Design the axle that joins a shuttle's wheel to its driving sprocket. Along the axis, from the side plate's outer face and positive outward, two bearings of 30 mm bore and 16 mm width fill +8 to +24 mm and -20 to -4 mm, with a spacer between their inner rings. The wheel's hub, 25 mm bore with an 8 mm keyway, runs from +26 to +46.5 mm; the sprocket's, with the same bore and keyway, from -54 to -26 mm. An M8 screw and washer clamp each hub. The wheel load is up to 4.7 kN at +30 mm. Chains pull with up to 4.3 kN at -30 mm and, the opposite way, 2.1 kN at -50 mm; half of the axles have only the second chain. 1,600 are needed a year.

The two chains pull against each other, so the second one alone is the worst case: 2.1 x 24 = 50 N m where the axle steps down to 25 mm, or 33 MPa. The wheel gives 4.7 x 14 = 66 N m at the outer bearing, or 25 MPa on 30 mm. C45 is ample, turned and then ground on its seats. The keys are worked hardest: the second chain's 64 N m is 5.1 kN at the axle's surface, on 10 x 3 mm of key in the hub, or 170 MPa. Normalised C45 yields at 305 MPa, so they hold with a factor of 1.8.

The axle is 97 mm long. A 38 mm collar, 2 mm wide, stands between the outer bearing and the wheel hub and locates both. The bearings and their spacer go on from the inner end, where a circlip in a 28.6 mm groove closes the set. Between the seats the axle is relieved to 29.5 mm, so the outer bearing is pressed over less length; a 2 mm land at each end centres the spacer.

Both ends are 24.98 mm, a slip fit, with 18 mm keyways. They stop 0.5 mm and 3 mm short of the hubs' faces, so the washers clamp the hubs and not the axle.

CAD program (build123d, mm):

```python
"""Stub axle."""

import math
from build123d import *

LOW = (Align.CENTER, Align.CENTER, Align.MIN)
HIGH = (Align.CENTER, Align.CENTER, Align.MAX)
HUB_IN = 26
HUB_OUT = 46.5
BEARING_D = 30
BEARING_W = 16
SEAT_D = BEARING_D + 0.01
COLLAR_D, SHAFT_D, SLIP = 38, 25, 0.02  # hubs slip on
HOUSING_OUT = 24
LANE_IN = -20
WAIST_D, WAIST_LAND = 29.5, 2  # an axle is relieved between its seats; the bearing spacer centres on the lands
AXLE_OVER, AXLE_STUB = 6, 25  # from a housing to the axle's shoulder, and on to its end
CLIP_D = 28.6
CLIP_GROOVE = 1.6
KEY_W = 8
KEY_DEEP = 4
KEYS = SHORT_KEY, CAM_KEY, GEAR_KEY, COUPLING_KEY, OUTPUT_KEY, LONG_KEY, LIFT_KEY = 18, 25, 28, 36, 40, 50, 70  # key lengths; this axle has two of the first. 2.1 kN on a sprocket of 61 mm pitch diameter is 64 N m, or 170 MPa on such a key
END_TAP = 18
THREAD = {3: 0.5, 4: 0.7, 5: 0.8, 6: 1, 8: 1.25, 10: 1.5, 12: 1.75, 14: 2}


def tap_drill(size):
    return round(size - THREAD[size] + 0.01, 1)


def drill_depth(size, depth):
    return math.ceil(depth + 3 * THREAD[size])


def tapped(size, depth):
    """A blind tapped hole down from each current location, with the tap drill's run-on and point."""
    core, deep = tap_drill(size) / 2, drill_depth(size, depth)
    half = [(0, 0, 0), (size / 2, 0, 0), (size / 2, 0, -depth), (core, 0, -depth), (core, 0, -deep), (0, 0, -deep - core / math.tan(math.radians(59)))]
    add(Solid.revolve(Face(Wire.make_polygon(half)), 360, Axis.Z), mode=Mode.SUBTRACT)


def keyseat(diameter, middle, length):
    """A closed DIN 6885 keyway on the +x side of a shaft that lies along z."""
    plane = Plane((diameter / 2 - KEY_DEEP, 0, middle), x_dir=(0, 0, 1), z_dir=(1, 0, 0))
    with BuildSketch(plane) as slot:
        SlotOverall(length, KEY_W)
    extrude(slot.sketch, amount=KEY_DEEP + 1, dir=(1, 0, 0), mode=Mode.SUBTRACT)


def stepped(start, *steps, edge=0.5, bore=False):
    """Points (radius, z) of a turned outline from z = start through steps (diameter, up to z), with every outside corner chamfered."""
    way, points = -1 if bore else 1, []
    for k, (diameter, end) in enumerate(steps):
        radius = diameter / 2
        before, after = (j not in range(len(steps)) or way * (diameter - steps[j][0]) > 3 * edge for j in (k - 1, k + 1))
        points += [(radius - way * edge, start), (radius, start + edge)] if before else [(radius, start)]
        points += [(radius, end - edge), (radius - way * edge, end)] if after else [(radius, end)]
        start = end
    return points


def revolved(outside, inside=None):
    """Turns an outline, and its bore if it has one, about z."""
    inside = inside or [(0, outside[0][1]), (0, outside[-1][1])]
    revolve(Face(Wire.make_polygon([(r, 0, z) for r, z in outside + inside[::-1]])), Axis.Z)


def between_bearings(inner, width):
    return HOUSING_OUT - width - inner - BEARING_W


def axle_outline(inner):
    return stepped(inner - AXLE_OVER - AXLE_STUB, (SHAFT_D - SLIP, inner - AXLE_OVER), (SEAT_D, HOUSING_OUT), (COLLAR_D, HUB_IN), (SHAFT_D - SLIP, HUB_OUT - 0.5))


def axle_keys(inner):
    return inner - AXLE_OVER - AXLE_STUB / 2, (HUB_IN + HUB_OUT - 0.5) / 2


def end_taps(outside, size=8, depth=END_TAP, ends=(0, -1)):
    with Locations(*[Plane((0, 0, outside[end][1]), z_dir=(0, 0, 1 if end else -1)) for end in ends]):
        tapped(size, depth)


inner = LANE_IN
width = BEARING_W
tapped_ends = (0, -1)

with BuildPart() as axle:
    revolved(axle_outline(inner))
    with Locations((0, 0, inner)):
        Cylinder(SEAT_D, CLIP_GROOVE, align=HIGH, mode=Mode.SUBTRACT)
        Cylinder(CLIP_D / 2, CLIP_GROOVE, align=HIGH)
    with Locations((0, 0, inner + BEARING_W + WAIST_LAND)):
        Cylinder(SEAT_D, between_bearings(inner, width) - 2 * WAIST_LAND, align=LOW, mode=Mode.SUBTRACT)
        Cylinder(WAIST_D / 2, between_bearings(inner, width) - 2 * WAIST_LAND, align=LOW)
    end_taps(axle_outline(inner), ends=tapped_ends)
    for middle in axle_keys(inner):
        keyseat(SHAFT_D, middle, SHORT_KEY)

result = axle.part
```
